A hexagonal hood covers the wiring and one upright motor on top of a desktop robot. This part is the front half of its wall.

Datum: the hood's upright axis and the top face of its foot ring.
- The foot ring is 3 mm steel, a hexagon 254 mm across flats inside and 294 mm outside.
- The roof is 1.5 mm steel, 260 mm across flats, with its underside 127.5 mm above the datum. The wall's outside is flush with its edge.
- The rear half completes the hexagon. The halves meet at two opposite corners.
- The motor reaches 104 mm above the datum.
- Foot, roof and both halves lift off as one cover for service.
- Dry indoor use; no load but handling.
- 12 a year.

The cover has to come off in one piece and its neighbours are steel sheet, so I weld this half to them and make it from the same stuff: DC01, 1.5 mm thick. Six separate facets would leave six upright seams. One laser-cut blank, about 446 by 127.5 mm, with two 60° bends gives three facets and leaves only the two seams to the rear half.

The inside bend radius is 1.5 mm, equal to the sheet. Both ends are cut square and stop at the inside corner. The two halves therefore touch along their inner edges, and the outside opens as a V that takes the weld and can be dressed flush.

There are no flanges or holes: the foot ring does the fastening, and the roof stiffens the upper edge. The powder coat goes on after welding, so it covers the seams too.

CAD program (OpenSCAD, mm):

```openscad
// Hood front.

$fn = 96;

TAN30 = tan(30);
SHEET_T = 1.5;
BEND_R = 1.5;
HOOD_APOTHEM = 130;
HOOD_H = 132;
HOOD_FOOT_T = 3;
HOOD_WALL_H = HOOD_H - HOOD_FOOT_T - SHEET_T;

function turned_by(azimuth, x, y) =
    [x * cos(azimuth) - y * sin(azimuth), x * sin(azimuth) + y * cos(azimuth)];

function reversed(points) = [for (i = [len(points) - 1 : -1 : 0]) points[i]];

function arc(centre, r, from, to) =
    [for (a = [from : 360 / $fn : to]) centre + r * [cos(a), sin(a)]];

HOOD_FACET = (HOOD_APOTHEM - SHEET_T) * TAN30;  // half a facet, inside
BEND_APOTHEM = HOOD_APOTHEM - SHEET_T - BEND_R;  // to the bend centres

// One face of the sheet, at radius r around the bends.
// Three facets, the middle one facing +y; the two halves meet corner to corner.
function hood_wall_line(r) = concat(
    [turned_by(30, BEND_APOTHEM + r, -HOOD_FACET)],
    arc([BEND_APOTHEM * TAN30, BEND_APOTHEM], r, 30, 90),
    arc([-BEND_APOTHEM * TAN30, BEND_APOTHEM], r, 90, 150),
    [turned_by(150, BEND_APOTHEM + r, HOOD_FACET)]
);

// The edge of the bent sheet.
module bent_strip() {
    polygon(concat(
        hood_wall_line(BEND_R + SHEET_T),
        reversed(hood_wall_line(BEND_R))
    ));
}

module wall() {
    linear_extrude(height = HOOD_WALL_H)
        bent_strip();
}

wall();
```
